- As a stacker's drive tyre wears, its two castors must be let up in steps, or they take the load off the drive wheel. This part is the packing that is removed.
- It lies between a castor's top plate, 135 x 110 mm with 10 mm corners, and the shelf above.
- Datum: centre of the castor plate, x backward.
- Four M10 screws go up through the plate at x ±52.5, y ±40 mm.
- The gap on a new truck is 9.1 mm. It must close in four equal steps.
- A fitter works from below with hand tools and may slacken the screws, but not take them out.
- The shelf ends at x 73; behind it is free space to x 250.
- Load: clamping, and a few kN from the castor. Damp floors.
- Four per castor: 1,200 a year.

A quarter of 9.1 mm is 2.28 mm, which is a stock sheet thickness, so each step is one flat piece with no machining on its faces.

To come out past screws that stay in place, the shim has two slots, 11 mm wide, open at the front edge. Each clears both screws of its row, and the shim slides straight backward. The rest keeps the castor plate's outline, so the clamping force is carried close to every screw.

A tab 32 mm wide reaches back to x 98. Its 16 mm hole lies at x 83, just beyond the shelf, where a finger or a hook can pull it.

S235 is enough, as the part is only squeezed. It is laser-cut, tumbled so that it neither cuts hands nor catches on its neighbours, and zinc-plated against damp, since a rusted stack would not slide.

The model, in build123d:

```python
"""Castor shim."""

from math import radians, sin, tan
from build123d import *

X, Y, Z = Vector(1, 0, 0), Vector(0, 1, 0), Vector(0, 0, 1)
T2_3 = 2.28
CLEAR = {3: 3.4, 4: 4.5, 5: 5.5, 6: 6.6, 8: 9, 10: 11, 12: 13.5, 16: 17.5}
CASTOR_HOLES = [(x, y) for x in (-52.5, 52.5) for y in (-40, 40)]


def at(x, y, z, up=Z, along=None):
    """The place of a piece whose z axis points along up."""
    return Location(Plane((x, y, z), x_dir=along or (X if abs(up.X) < 0.9 else Y), z_dir=up))


def outline(corners):
    """A flat face from its corners; a third number rounds that corner."""
    ends = []
    for before, here, after in zip([corners[-1], *corners], corners, [*corners[1:], corners[0]]):
        p = Vector(*here[:2])
        a, b = (Vector(*before[:2]) - p).normalized(), (Vector(*after[:2]) - p).normalized()
        r, half = here[2] if len(here) > 2 else 0, radians(a.get_angle(b)) / 2
        ends.append((p + a * r / tan(half), p + (a + b).normalized() * r * (1 / sin(half) - 1), p + b * r / tan(half)) if r else (p,))
    edges = []
    for here, after in zip(ends, [*ends[1:], ends[0]]):
        edges += [Edge.make_three_point_arc(*here)] if len(here) > 1 else []
        edges += [Edge.make_line(here[-1], after[0])] if (here[-1] - after[0]).length > 1e-6 else []
    face = Face(Wire(edges))
    return face if face.normal_at().Z > 0 else -face


def oblong(x0, x1, y0, y1, r=0):
    return [(x0, y0, r), (x1, y0, r), (x1, y1, r), (x0, y1, r)]


def slab(plane, corners, start, end, mode=Mode.ADD):
    """Extrudes an outline on plane from start to end along its normal."""
    extrude(plane.offset(start) * outline(corners), amount=end - start, dir=plane.z_dir, mode=mode)


def rod(d, spots, way, length, mode=Mode.ADD):
    with Locations(*[at(*spot, way) for spot in spots]):
        Cylinder(d / 2, length, align=(Align.CENTER, Align.CENTER, Align.MIN), mode=mode)


def drill(d, spots, way, depth):
    rod(d, spots, way, depth, Mode.SUBTRACT)


CASTOR_PLAN = oblong(-67.5, 67.5, -55, 55, 10)

with BuildPart() as shim:  # with the castor's screws slack, it is drawn out backward by its tab
    slab(Plane.XY, CASTOR_PLAN, 0, T2_3)
    slab(Plane.XY, oblong(50, 98, -16, 16, 10), 0, T2_3)
    drill(16, [(83, 0, 0)], Z, T2_3)
    for x, y in CASTOR_HOLES[2:]:
        slab(Plane.XY, oblong(-80, x + CLEAR[10] / 2, y - CLEAR[10] / 2, y + CLEAR[10] / 2, CLEAR[10] / 2), 0, T2_3, Mode.SUBTRACT)

result = shim.part
```
